- Links a 14 mm air piston to a gripper jaw over a 12.7 mm stroke. Other rods guide the jaw, so this one only pushes and pulls.
- Datum: floor of the jaw's seat. The seat is 7 mm across, 6 deep, with a flat 3.1 from the axis; an M4 screw enters 7.3 and is tightened after the rod is in place.
- When shut, the cylinder cap begins at 13, behind a retaining ring. It holds a 6 mm rod seal and has a 6.4 mm way.
- The piston's front face is at 34.7. Its socket is 6 mm for 1.5, then a 30 degree cone to an M5 thread that ends 11.6 behind the face.
- 108 N steady; about 1.3 kN in a blow if run unthrottled.
- 1,000 a year, in moist air.

Only seals slide on this rod, so it needs no hardening. Stainless 303 turns cleanly and stands the moisture. The stem is ground to 5.95 mm, which leaves about 0.22 mm a side in the cap, so a leaning jaw does not make it rub.

The jaw end is 7 mm thick, to leave metal round the M4 thread. It stays thick for 11 mm and then tapers, so it stops short of the cap when shut. A flat keeps the rod from turning while the screw is driven.

At the other end a cone seats in the piston and centres it, and also leads the rod seal on. An 8 mm M5 stud follows. Its relief is 3.8 mm with a full 1 mm radius. On that 11.3 mm², 1.3 kN is 115 MPa. Stem and jaw end are ground in one holding, so they run true to each other.

The model, in CadQuery:

```python
"""Piston rod."""

import math
import cadquery as cq

JAW_GAP = 2.5
STROKE = 12.7  # of each jaw
LEAD_IN = 0.3
DEBURR = 0.1
M4 = (4, 0.7, 3.3)
M5 = (5, 0.8, 4.2)
DRILL_POINT = 118
TAP_RUN_OUT = 1.5  # pitches of drilled hole under a thread
ROD_PLAY = 0.05  # stem and jaw end are ground so much under their nominal diameters
ROD_CHAMFER = 0.5  # at the free end; the jaw's end has a smaller one, and keeps its bearing face
ROD_TAP_DEPTH = 8.5
ROD_FLAT_LENGTH = 6.5
ROD_FLAT_BLEND = 2
SEAT_DEPTH = 6
CAP_DEPTH = 4.5
CAP_LENGTH = 7
BUMPER_THICK = 2
PISTON_ROD_D = 6
KEY_D, KEY_LENGTH = 7, 11  # the piston rod's tapped end, which passes through the retaining ring
KEY_FLAT = 3
SPIGOT_LENGTH, STUD_LENGTH = 1.5, 8  # of the piston rod inside the piston
SHOULDER_ANGLE = 30  # the cone between them leads the rod seal on, and seats in the piston
STUD_RELIEF_D, STUD_RELIEF_R = 3.8, 1
CENTRE_D = 2  # centre hole in the stud
BORE_START = CAP_DEPTH + CAP_LENGTH + BUMPER_THICK
STEM_D = PISTON_ROD_D - ROD_PLAY
KEY_CONE = (KEY_D - PISTON_ROD_D) / 2 / math.tan(math.radians(SHOULDER_ANGLE))
SHOULDER_CONE = (STEM_D - M5[0]) / 2 / math.tan(math.radians(SHOULDER_ANGLE))
SOCKET_CONE = (PISTON_ROD_D - M5[0]) / 2 / math.tan(math.radians(SHOULDER_ANGLE))
PISTON_AT = SEAT_DEPTH + JAW_GAP + BORE_START + STROKE  # along its rod
STUD_AT = PISTON_AT + SPIGOT_LENGTH + SOCKET_CONE


def point_length(d):
    return d / 2 / math.tan(math.radians(DRILL_POINT / 2))


def drilled_depth(thread, depth):
    return depth + TAP_RUN_OUT * thread[1]


def tapped(thread, depth, mouth=LEAD_IN):
    """A tapped hole up from z = 0, with a 45 degree mouth and a drill point."""
    major, minor, drilled = thread[0] / 2, thread[2] / 2, drilled_depth(thread, depth)
    return (
        cq.Workplane("XZ")
        .polyline([(0, 0), (major + mouth, 0), (major, mouth), (major, depth), (minor, depth),
                   (minor, drilled), (0, drilled + point_length(thread[2]))])
        .close()
        .revolve(360, (0, 0), (0, 1))
    )


def flatted_round(d, flat, corner, length):
    """A round bar with a flat toward +X, and blended corners."""
    return (
        cq.Workplane("XY")
        .circle(d / 2)
        .extrude(length)
        .cut(cq.Workplane("XY").box(d, d, length, centered=(False, True, False)).translate((flat, 0, 0)))
        .edges("|Z")
        .fillet(corner)
    )


# The keyed end lies at z = 0, in the jaw; the piston goes on the stud at the top, with thread locker
key, stem, stud, tip = (KEY_D - ROD_PLAY) / 2, STEM_D / 2, M5[0] / 2, STUD_AT + STUD_LENGTH

# Full-radius thread relief
relief_at = STUD_AT + STUD_RELIEF_R
relief_half = math.sqrt(STUD_RELIEF_R**2 - (STUD_RELIEF_D / 2 + STUD_RELIEF_R - stud) ** 2)

rod = (
    cq.Workplane("XZ")
    .moveTo(0, 0)
    .lineTo(key - LEAD_IN, 0)
    .lineTo(key, LEAD_IN)
    .lineTo(key, KEY_LENGTH)
    .lineTo(stem, KEY_LENGTH + KEY_CONE)
    .lineTo(stem, STUD_AT - SHOULDER_CONE)
    .lineTo(stud, STUD_AT)
    .lineTo(stud, relief_at - relief_half)
    .threePointArc((STUD_RELIEF_D / 2, relief_at), (stud, relief_at + relief_half))
    .lineTo(stud, tip - ROD_CHAMFER)
    .lineTo(stud - ROD_CHAMFER, tip)
    .lineTo(CENTRE_D / 2, tip)
    .lineTo(0, tip - CENTRE_D / 2)
    .close()
    .revolve(360, (0, 0), (0, 1))
)

flat_cutter = (
    cq.Workplane("XY")
    .circle(KEY_D)
    .extrude(ROD_FLAT_LENGTH)
    .cut(flatted_round(KEY_D, KEY_FLAT, ROD_FLAT_BLEND, ROD_FLAT_LENGTH))
)

result = rod.cut(flat_cutter).cut(tapped(M4, ROD_TAP_DEPTH, mouth=DEBURR))
```
